- Job: a cross member in a cargo drone's belly. It carries the hub plate above, two batteries, the cargo box below and the legs.
- Datum: belly floor at the centre line; y sideways, z up.
- Hub plate: underside at z = 75.3, M4 bolts at y = ±67 and ±183.
- Battery trays: 107 wide, centred on y = ±125, underside at z = 8.8; M3 screws at y = ±111 and ±139. The space above the trays stays free.
- Side frames: inner faces at y = ±187, M4 screws at z = 4.4 and 56.
- From below, M4: cargo hangers at y = ±149, leg sockets at y = ±171.5.
- Battery socket plates: M3 screws along the aircraft at y = ±67 and ±183, z = 28.8 and 46.8.
- Loads in a 3 g landing, all down: 48 N per tray, 85 N per hanger, 870 N per leg socket, whose splayed leg levers on the side frame.
- 200 a year; outdoors, under a shell.

The batteries need open bays, but the hub plate above them needs support, so the shape is a comb: one low bar with four uprights. Each upright is 8 mm wide, which leaves 108 mm between a pair for the 107 mm tray.

I cut it from 8 mm 7075 plate by water jet, as a laser's heat leaves fine cracks in the edges of this alloy. One thickness gives every M4 thread 2 mm of metal on each side, and the holes are drilled and tapped in a jig.

The bar is 8.8 mm high, up to the tray. Its worst place is the hole for the leg socket. With the uprights' centres as supports, the outer one carries (48 × 58 + 85 × 82 + 870 × 104.5) / 116 = 868 N, which gives 868 × 11.5 = 10,000 N mm at that hole. The drilled section has 4 × 8.8² / 6 = 52 mm³, so the stress is about 190 MPa, under half the yield.

The inner uprights have a 12 mm radius at the foot on the side toward the centre line, where there is room. The corners in the bays have 1 mm, so that the tray lies flat.

CAD program (build123d, mm):

```python
"""Bulkhead."""

import math
from build123d import *

RIB_TAP = 10
BELLY_Z = 329
SKIN = 1.2
PLATE_T = 2.5
PLATE_LOW = 408
BULKHEAD_T, BULKHEAD_TOP, UPRIGHT_W = 8, 339, 8
SIDE_SCREW_Z = (4.4, 56)
SIDE_TAP = 9.5
PLATE_UNDER = PLATE_LOW - PLATE_T
BATTERY_Y = 125
PACK_W = 104
TRAY_SCREW_Y = 14
TRAY_W = PACK_W + 3
POWER_Z = 368
POWER_PLATE_SCREW = 9
GEAR_X = 5
LEG_PITCH = 196
LEG_SPLAY = 18
SKID_Y = 292
SKID_CAP_D = 27
SKID_Z = SKID_CAP_D / 2
LEG_SCREW_R = 18
LEG_X = (GEAR_X - LEG_PITCH / 2, GEAR_X + LEG_PITCH / 2)
HANGER_Y = 149
PITCH = {3: 0.5, 4: 0.7, 5: 0.8, 6: 1}
TAP_DRILL = {3: 2.5, 4: 3.3, 5: 4.2, 6: 5}
SIDES = (-1, 1)
TO_TAIL = Rot(0, 90, 0)


def sin(degrees):
    return math.sin(math.radians(degrees))


def cos(degrees):
    return math.cos(math.radians(degrees))


def tan(degrees):
    return math.tan(math.radians(degrees))


def blends(corners):
    """For each corner (x, y, radius): where its arc starts, its middle and its end. A radius shrinks to fit a short side."""
    points, count = [Vector(c[0], c[1]) for c in corners], len(corners)
    legs = [(points[k - 1] - p, points[(k + 1) % count] - p) for k, p in enumerate(points)]
    halves = [a.get_angle(b) / 2 for a, b in legs]
    wanted = [c[2] / tan(half) if len(c) > 2 else 0 for c, half in zip(corners, halves)]
    out = []
    for k, (p, (a, b), half, cut) in enumerate(zip(points, legs, halves, wanted)):
        if cut:
            cut *= min(1, 0.98 * a.length / (cut + wanted[k - 1]), 0.98 * b.length / (cut + wanted[(k + 1) % count]))
            a, b = a.normalized(), b.normalized()
            out.append((p + a * cut, p + (a + b).normalized() * cut * (1 - sin(half)) / cos(half), p + b * cut))
        else:
            out.append((p, None, p))
    return out


def outline(corners):
    """The face within corners (x, y) or (x, y, radius), looking up."""
    arcs, edges = blends(corners), []
    for (start, middle, end), following in zip(arcs, arcs[1:] + arcs[:1]):
        if middle is not None:
            edges.append(Edge.make_three_point_arc(start, middle, end))
        edges.append(Edge.make_line(end, following[0]))
    face = Face(Wire(edges))
    return face if face.normal_at().Z > 0 else -face


def about_z(profile):
    """The half section (radius, z) of a round piece."""
    return Plane.XZ * outline(profile)


def drill_depth(size, thread):
    """The tap drill goes three pitches deeper than the thread."""
    return thread + 3 * PITCH[size]


def tapped(size, thread):
    """The room of a blind tapped hole, going down from z = 0."""
    core, depth = TAP_DRILL[size] / 2, drill_depth(size, thread)
    return Solid.revolve(about_z([(0, 1), (size / 2, 1), (size / 2, -thread), (core, -thread), (core, -depth), (0, -depth - core * tan(20))]), 360, Axis.Z)


LEG_SPAN = (BELLY_Z - SKID_Z) / cos(LEG_SPLAY)
LEG_Y = SKID_Y - LEG_SPAN * sin(LEG_SPLAY)  # where a leg's axis meets the belly
UPRIGHT_Y = [BATTERY_Y + k * (TRAY_W + 1 + UPRIGHT_W) / 2 for k in SIDES]
SIDE_FRAME_Y = UPRIGHT_Y[1] + (UPRIGHT_W + BULKHEAD_T) / 2
SOCKET_SCREWS = [(0, -LEG_SCREW_R), *[(k * LEG_SCREW_R, SIDE_FRAME_Y - LEG_Y) for k in SIDES]]  # one into a bulkhead, two into a side frame
LEG_SCREWS = [(x + along, side * (LEG_Y + out)) for x in LEG_X for side in SIDES for along, out in SOCKET_SCREWS]
HANGERS = [(x, side * HANGER_Y) for x in LEG_X for side in SIDES]
TRAY_SCREWS = [(x, side * BATTERY_Y + k * TRAY_SCREW_Y) for side in SIDES for x in LEG_X for k in SIDES]
FLOOR_Z = BELLY_Z + SKIN
FRAME_H, FRAME_BAR = PLATE_UNDER - FLOOR_Z, BULKHEAD_TOP - FLOOR_Z  # of bulkheads and side frames


def bulkhead_plan():
    """A comb across the belly, in y and the height over its floor: two uprights beside each battery carry the lower hub plate."""
    inner, outer = [(y - UPRIGHT_W / 2, y + UPRIGHT_W / 2) for y in UPRIGHT_Y]
    half = [(outer[1], 0), (outer[1], FRAME_H), (outer[0], FRAME_H), (outer[0], FRAME_BAR, 1), (inner[1], FRAME_BAR, 1), (inner[1], FRAME_H), (inner[0], FRAME_H), (inner[0], FRAME_BAR, 12)]
    return outline([*half, *[(-y, *rest) for y, *rest in reversed(half)]])


POWER_PLATE_SCREWS = [(side * y, POWER_Z + k * POWER_PLATE_SCREW) for side in SIDES for y in UPRIGHT_Y for k in SIDES]

with BuildPart() as bulkhead:
    extrude(Plane.YZ.offset(-BULKHEAD_T / 2) * bulkhead_plan(), BULKHEAD_T)
    with Locations(*[(0, side * y, FRAME_H) for side in SIDES for y in UPRIGHT_Y]):
        add(tapped(4, RIB_TAP), mode=Mode.SUBTRACT)
    with Locations(*[Pos(0, side * (SIDE_FRAME_Y - BULKHEAD_T / 2), z) * Rot(-90 * side, 0, 0) for side in SIDES for z in SIDE_SCREW_Z]):
        add(tapped(4, SIDE_TAP), mode=Mode.SUBTRACT)
    for size, places in ((4, LEG_SCREWS + HANGERS), (3, TRAY_SCREWS)):
        with Locations(*[(0, y) for x, y in places if x == LEG_X[0]]):
            Hole(size / 2, FRAME_BAR)
    with Locations(*[Pos(0, y, z - FLOOR_Z) * TO_TAIL for y, z in POWER_PLATE_SCREWS]):
        Hole(3 / 2)

result = bulkhead.part
```
